The underside of an unmanned aircraft's centre wing needs a smooth skin, 12 a year, for outdoor use and at low tooling cost; spar and ribs carry the bending, and 16 mm or more of rigid foam lies behind most of it, so it sees only air loads of about 3 kPa. With x aft from the leading edge on the centre plane, the section is NACA 4418 with a chord of 530 mm out to 160 mm each side, then tapering to 433 mm at the panel's ends, 900 mm out, with a straight trailing edge; the skin meets the upper one on the chord line and stops at x 432, ahead of the flaps. Wing bolts pass through it on 20 mm bushes at x 285 and 402, 100 mm each side, and an M6 cap screw is driven from below at x 285, 630 mm each side.

The skin gives shape, not strength, so a sheet formed over one simple tool is the cheapest answer at this volume. Polycarbonate is tough against stones, and paint shields it from the sun. With foam behind most of it, 1.5 mm is enough: the foam keeps the sheet from rippling between ribs.

The joint on the chord line suits forming. The lower half is a shallow open dish without undercuts, and lifts straight off its tool. One sheet covers the full 1.8 m, so there is no seam where the wing crosses over the fuselage.

After forming, a router trims the edges and cuts six holes. Four of 21 mm leave 0.5 mm round the bolt bushes, so that the clamping force goes through metal and not through the plastic. Two of 14 mm let the 10 mm screw heads pass and seat on the spar.

The part in build123d (millimetres):

```python
"""Centre lower skin. x runs aft from the aircraft's nose and z up from the runway: the leading edge on the centre plane lies at x 1290, z 683."""

import math
from collections import namedtuple
from build123d import *

BOND, WIDE_BOND = 0.1, 0.18  # glue lines
RAIL_Y = 100
Panel = namedtuple("Panel", "y0 y1 le0 le1 te cut z top bottom thick camber hinge hinge_z nose droop arm")
WING = Panel(160, 2400, 1290, 1585, 1820, 1722, 683, 710.5, 675.5, 0.18, 0.04, 1730, 693, 15.5, 3, 45)  # NACA 4418
SKIN = 1.5
BOOM_Y = 905
BOOM_RIB = 10
CENTRE_END = BOOM_Y - BOOM_RIB / 2
SPAR_X = 1575
LOCK_Y = 630
BEAM_X = 1692
CUT = Mode.SUBTRACT
KEEP = Mode.INTERSECT


def steps(start, end, count):
    return [start + (end - start) * k / count for k in range(count + 1)]


def aerofoil(u, chord, thick, camber, face):
    """Height of the upper (1) or lower (-1) face of a four-digit NACA section, at the share u of its chord."""
    half = 5 * thick * (0.2969 * math.sqrt(u) - 0.126 * u - 0.3516 * u ** 2 + 0.2843 * u ** 3 - 0.1015 * u ** 4)
    line = camber * ((0.8 * u - u * u) / 0.16 if u < 0.4 else (0.2 + 0.8 * u - u * u) / 0.36)
    return chord * (line + face * half)


def panel_point(panel, y, t, face, inset=0):
    """x and z on a skin; t runs from 0 at the leading edge to 1 at the cove."""
    def on_rib(le, t):
        chord, reach = panel.te - le, panel.cut - le
        height = lambda u: panel.z + aerofoil(u * reach / chord, chord, panel.thick, panel.camber, face)
        return Vector(le + reach * t * t, height(t * t) + ((panel.top if face > 0 else panel.bottom) - height(1)) * t ** 4)

    def inside(le):
        if t == 0:
            return Vector(le + inset, panel.z)
        way = (on_rib(le, t + 0.001) - on_rib(le, t - 0.001)).normalized()
        return on_rib(le, t) + (Vector(0, -1 / way.X) if t == 1 else Vector(way.Y, -way.X)) * (face * inset)

    share = (abs(y) - panel.y0) / (panel.y1 - panel.y0)
    share = max(share, 0) if panel is WING else share
    point = inside(panel.le0) * (1 - share) + inside(panel.le1) * share
    return point.X, point.Y


def panel_edge(panel, y, face, inset=0, at=None):
    points = [panel_point(panel, y, t, face, inset) for t in steps(0, 1, 16)]
    return Edge.make_spline([Vector(x, y if at is None else at, z) for x, z in points], parameters=list(range(17)))


def closed(*edges):
    """Edges that start at one point or close to it, joined by straight lines into a loop."""
    a, b = edges
    lines = [Edge.make_line(a @ k, b @ k) for k in (1, 0) if (a @ k - b @ k).length > 1e-6]
    return Wire([a, lines[0], b, *lines[1:]])


def panel_layer(panel, stations, face, outside=0, inside=SKIN):
    return Solid.make_loft([closed(panel_edge(panel, y, face, outside), panel_edge(panel, y, face, inside)) for y in stations], True)


def block(x, y, z):
    return Solid.make_box(x[1] - x[0], y[1] - y[0], z[1] - z[0], Plane(origin=(x[0], y[0], z[0])))


def rod(start, way, d, length):
    return Solid.make_cylinder(d / 2, length, Plane(origin=start, z_dir=way))


CENTRE_STATIONS = (-CENTRE_END, -WING.y0, WING.y0, CENTRE_END)
WING_BOLTS = [(x, y) for x in (SPAR_X, BEAM_X) for y in (-RAIL_Y, RAIL_Y)]


def skin(panel, stations, face, openings=(), holes=()):
    with BuildPart() as shell:
        add(panel_layer(panel, stations, face))
        add(block((0, panel.cut - BOND), (stations[0] + BOND, stations[-1] - BOND), sorted((panel.z + face * WIDE_BOND / 2, panel.z + face * 90))), mode=KEEP)
        for sketch in openings:
            extrude(sketch, amount=900, both=True, mode=CUT)
        for hole in holes:
            add(hole, mode=CUT)
    return shell.part


holes = [rod((x, y, 640), (0, 0, 1), 21, 60) for x, y in WING_BOLTS] + [rod((SPAR_X, y, 640), (0, 0, 1), 14, 60) for y in (-LOCK_Y, LOCK_Y)]

result = skin(WING, CENTRE_STATIONS, -1, holes=holes)
```
